For each of 100,000 mains outlets a year, a lid must shut the contacts into a polycarbonate housing for good and take about 70 N from them as a plug goes in. The housing's flat rim measures 71.6 x 35.6 mm with 3 mm corners and 2 mm walls, and the contacts end 0.1 mm inside it. Measured from its centre and seen from inside the housing, these must pass through the lid: housing legs of 12 x 2 mm at y 16.8 and -16.8; contact tails 5.6 mm wide across the length, two of them 0.8 mm thick at (25.8, 12.4) and (-32.2, -12.4) and one 1 mm thick at (-16.5, 0); and, at the centre, an M3 screw in a 4 mm collar, which itself reaches 0.7 mm into the lid.

The lid is a 2 mm plate in the same polycarbonate as the housing, so that the two can be welded ultrasonically. That closes the outlet without screws or clips. It is injection moulded with a straight pull.

A pointed bead, 0.8 mm wide and 0.4 mm high, follows the middle of the housing's rim. It melts down until the plate meets the rim, which leaves the contacts their 0.1 mm of play.

Six lips, 10 mm long and 2 mm high, drop inside the walls with 0.15 mm of play and set the lid before welding. They taper by 3 degrees to find their way in.

Three tails have to enter at once, so their slots have 0.2 mm of play on each side and 0.7 mm chamfers on the inner face. The ways for the legs break through the long edges. The collar's hole is 4.8 mm wide.

CAD program (CadQuery, mm):

```python
"""Outlet back. Lid of the outlet body, set by its lips and ultrasonically welded on

x and y start at the rim's centre; z = 0 lies 21.1 mm inside the rim, and z points into the housing.
"""

import cadquery as cq

SCREW_D = 3
LEG_W = 12
BLADE_X = -3.2
BODY_L, BODY_W, BODY_R, FLOOR = 71.6, 35.6, 3, -21
HOLD_PLAY, SEAT_PLAY = 0.1, 0.2  # a contact's play along the plug's way, and to each side
COLLAPSE = 0.4  # the back is drawn as it lies before welding, on an energy director that melts down by this much
RIM = FLOOR - HOLD_PLAY
BACK_Z = RIM - COLLAPSE
WALL = 2
DRAFT = 1
LIP_T, LIP_H, LIP_L, LIP_PITCH, LIP_PLAY = 1.2, 2, 10, 28, 0.15
LEAD_IN = 0.7
LINE_T = 0.8
EARTH_T = 1
PUNCH_R = 0.4
LINE_TAIL_X = 29
EARTH_TAIL_X = -16.5
TAIL_W = 5.6
BUS_Y = 12.4
TAILS = [(BLADE_X + LINE_TAIL_X, BUS_Y), (BLADE_X - LINE_TAIL_X, -BUS_Y), (EARTH_TAIL_X, 0)]  # live, neutral, earth

inset = 2 * (WALL + LIP_PLAY) + LIP_T
inside = cq.Plane(origin=(0, 0, BACK_Z))

outline = cq.Sketch().rect(BODY_L, BODY_W).vertices().fillet(BODY_R)
back = cq.Workplane(inside).placeSketch(outline).extrude(-WALL, taper=DRAFT)

end_lips = (
    cq.Workplane(inside)
    .rarray(BODY_L - inset, 1, 2, 1)
    .slot2D(LIP_L, LIP_T, 90)
    .extrude(LIP_H, taper=3 * DRAFT)
)
side_lips = (
    cq.Workplane(inside)
    .rarray(LIP_PITCH, BODY_W - inset, 2, 2)
    .slot2D(LIP_L, LIP_T)
    .extrude(LIP_H, taper=3 * DRAFT)
)
back = back.union(end_lips).union(side_lips)

# Energy director: its apex meets the middle of the body's flat rim
seam_x, seam_y, seam_r = (BODY_L - WALL) / 2, (BODY_W - WALL) / 2, BODY_R - WALL / 2
seam = (
    cq.Workplane(inside)
    .moveTo(0, seam_y)
    .lineTo(seam_x - seam_r, seam_y)
    .tangentArcPoint((seam_r, -seam_r))
    .lineTo(seam_x, seam_r - seam_y)
    .tangentArcPoint((-seam_r, -seam_r))
    .lineTo(seam_r - seam_x, -seam_y)
    .tangentArcPoint((-seam_r, seam_r))
    .lineTo(-seam_x, seam_y - seam_r)
    .tangentArcPoint((seam_r, seam_r))
    .close()
)
director = (
    cq.Workplane("YZ", origin=(0, seam_y, BACK_Z))
    .polyline([(-COLLAPSE, 0), (COLLAPSE, 0), (0, COLLAPSE)])
    .close()
    .sweep(seam)
)
back = back.union(director)

# Ways for the legs, the strap's collar and the tails, the last with funnels
legs = (
    cq.Workplane(inside)
    .rarray(1, BODY_W - WALL, 1, 2)
    .box(LEG_W + 2 * SEAT_PLAY, WALL + 2 * SEAT_PLAY, 2 * WALL)
)
collar = cq.Workplane(inside).circle((SCREW_D + EARTH_T) / 2 + 2 * SEAT_PLAY).extrude(-WALL)
back = back.cut(legs).cut(collar)

for (x, y), tail_t in zip(TAILS, (LINE_T, LINE_T, EARTH_T)):
    way = cq.Sketch().rect(tail_t + 2 * SEAT_PLAY, TAIL_W + 2 * SEAT_PLAY).vertices().fillet(PUNCH_R)
    back = back.cut(cq.Workplane("XY", origin=(x, y, BACK_Z)).placeSketch(way).extrude(-WALL))
    rim = cq.selectors.BoxSelector(
        (x - tail_t, y - TAIL_W, BACK_Z - 0.1), (x + tail_t, y + TAIL_W, BACK_Z + 0.1)
    )
    back = back.edges(rim).chamfer(LEAD_IN)

result = back
```
